- Four of these carry a motor's mounting plate at a fixed distance from a robot's slide, and also locate it. That makes 1,200 a year.
- Both plates are 12 mm thick. Their facing sides are 31.5 mm apart and must stay parallel.
- Each plate has a reamed 10 mm hole at every spacer, in line with the other plate's; the hole's mouth is chamfered to 11 mm.
- Worst load on one spacer, from the drive belt: 490 N sideways and 280 N along its axis, reversing at each stroke.
- The drive comes off for service, and a fitter can reach only the plates' outer sides.

Distance and position both come from one turned piece, so no separate dowels are needed. Bright 6061-T6 bar of 16 mm keeps its outside as bought; the lathe makes only the ends.

Each end has a 9.97 mm spigot for the reamed hole and a square shoulder. The shoulders are 31.5 mm apart, which sets the gap. The spigots are 10 long in a 12 mm plate, so they stay below the outer surface and a screw's washer pulls on the plate instead of on the spigot. An M6 thread in each end lets both plates be released from outside.

Held square at both ends, the spacer bends under 490 × 31.5 / 2 = 7.7 N·m. A 16 mm bar then sees about 19 MPa. The shoulder keeps about 106 mm² outside the hole's chamfer; an M6 tightened to 9 kN presses on it with 85 MPa. Both ends are alike, so it fits either way round.

The model, in build123d:

```python
"""Drive spacer. Its spigots locate the lift's drive plate on the slide; a screw and washer at each end draw its shoulders tight."""

import math
from collections import namedtuple
from itertools import product as combinations
from build123d import *

UP = (0, 0, 1)
DOWN = (0, 0, -1)
NOSE = (1, 0, 0)
TAIL = (-1, 0, 0)
Screws = namedtuple("Screws", "code way spots")  # the way their heads look, and where they bear


def about(middle, half):
    return middle - half, middle + half


def grid(*rows):
    """Every point that the given coordinates, or tuples of them, make."""
    return list(combinations(*(row if isinstance(row, tuple) else (row,) for row in rows)))


def facing(point, way, across=None):
    """The place at a point whose z looks that way."""
    return Location(Plane(point, x_dir=across, z_dir=way))


PITCH = {3: 0.5, 4: 0.7, 5: 0.8, 6: 1, 8: 1.25, 10: 1.5, 12: 1.75, 14: 1.5}  # all coarse but M14
LEAD_IN = 0.5
BELT_OUT = 16.5
DRIVE_PLATE_T = 12
SLIDE_X = (60, 72)
LIFT_PLATE_X = (BELT_OUT, BELT_OUT + DRIVE_PLATE_T)
SPACER_AT, SPACER_D, SPACER_L, SPACER_SPIGOT = grid((116, 136), about(0, 51)), 16, SLIDE_X[0] - LIFT_PLATE_X[1], (10, 10)
SPACER_WASHER = (6.4, 17, 3)
SPACER_SCREWS = [Screws("ISO7380 M6x20", way, [(x, *spot) for spot in SPACER_AT]) for x, way in ((LIFT_PLATE_X[0] - SPACER_WASHER[2], TAIL), (SLIDE_X[1] + SPACER_WASHER[2], NOSE))]
CUT = Mode.SUBTRACT


def outline(corners):
    """A sketch through corners (u, v) or (u, v, radius)."""
    with BuildSketch() as sketch:
        Polygon(*[corner[:2] for corner in corners], align=None)
        for u, v, radius in (corner for corner in corners if len(corner) == 3):
            fillet(sketch.vertices().sort_by_distance((u, v, 0))[0], radius)
    return sketch.sketch


def turn(profile, mode=Mode.ADD):
    """Revolves corners (radius, z) about z."""
    revolve(Plane.XZ * outline(profile), Axis.Z, mode=mode)


def sink(places, profile):
    """Cuts a hole at each place; profile: (diameter, depth) down its -z."""
    with BuildPart() as tool:
        turn([(0, -profile[0][1]), *[(d / 2, -depth) for d, depth in profile], (0, -profile[-1][1])])
    with Locations(*places):
        add(tool.part, mode=CUT)


def sizes(code):
    """Standard, thread and length of a screw."""
    standard, size = code.split(" M")
    return standard, *map(int, size.split("x"))


def seats(screws, places=(Location(),)):
    return [place * facing(spot, screws.way) for place in places for spot in screws.spots]


def tap(screws, start, wall=0, places=(Location(),)):
    """Tapped holes that begin so far under the heads: through a wall, or blind with room for tap and drill."""
    _, d, length = sizes(screws.code)
    pitch = PITCH[d]
    end = math.ceil(length + 1.5 * pitch)
    rest = [(d, start + wall)] if wall else [(d, end), (d - pitch, end), (d - pitch, end + math.ceil(2 * pitch))]
    sink(seats(screws, places), [(d, start)] + rest)


(d, length), shoulder = SPACER_SPIGOT, SPACER_L / 2
spigot, end, grip = d / 2 - 0.015, shoulder + length, DRIVE_PLATE_T + SPACER_WASHER[2] - length
half = [(SPACER_D / 2, shoulder), (spigot, shoulder), (spigot, end - LEAD_IN), (spigot - LEAD_IN, end), (0, end)]
with BuildPart() as spacer:
    turn(half + [(r, -z) for r, z in reversed(half)])
    for way in (UP, DOWN):
        tap(Screws(SPACER_SCREWS[0].code, way, [(0, 0, way[2] * (end + grip))]), grip)

result = spacer.part
```
